Each air cylinder needs a rating label that a fitter can still read years later, when ordering seals. It goes on the flat top face of the anodised aluminium body, in the rear corner. The free strip there is 26 mm wide, between the edge chamfer and the heads of the mounting screws.

Expect oil mist, wiping with a rag and -20 to 80 °C. Nothing slides over it. Type and pressure are printed separately for each batch. 4,000 a year, applied by hand.

Oil and rags rule out paper, so the label is clear PET film, 0.1 mm thick, with its own adhesive. The aluminium shows through as the background.

At 20 x 15.5 mm it leaves about 10 mm of the 26 mm strip free, so a fitter can place it by eye without touching the chamfer or the screw heads. The corners have a 1 mm radius, because a sharp corner lifts first when it is wiped.

A steel-rule die cuts the outline. The die is cheap enough for 4,000 labels a year, and the blanks stay the same whatever is printed on them.

CAD program (FreeCAD, mm):

```python
"""Label."""

import FreeCAD as App
import Part
from FreeCAD import Vector

LABEL_L, LABEL_W, LABEL_T, LABEL_R = 20, 15.5, 0.1, 1

label = Part.makeBox(LABEL_L, LABEL_W, LABEL_T, Vector(-LABEL_L / 2, -LABEL_W / 2, 0))
corners = [
    e for e in label.Edges
    if abs(e.Vertexes[0].Z - e.Vertexes[-1].Z) > LABEL_T / 2
]
label = label.makeFillet(LABEL_R, corners)

result = label
Part.show(result)
```
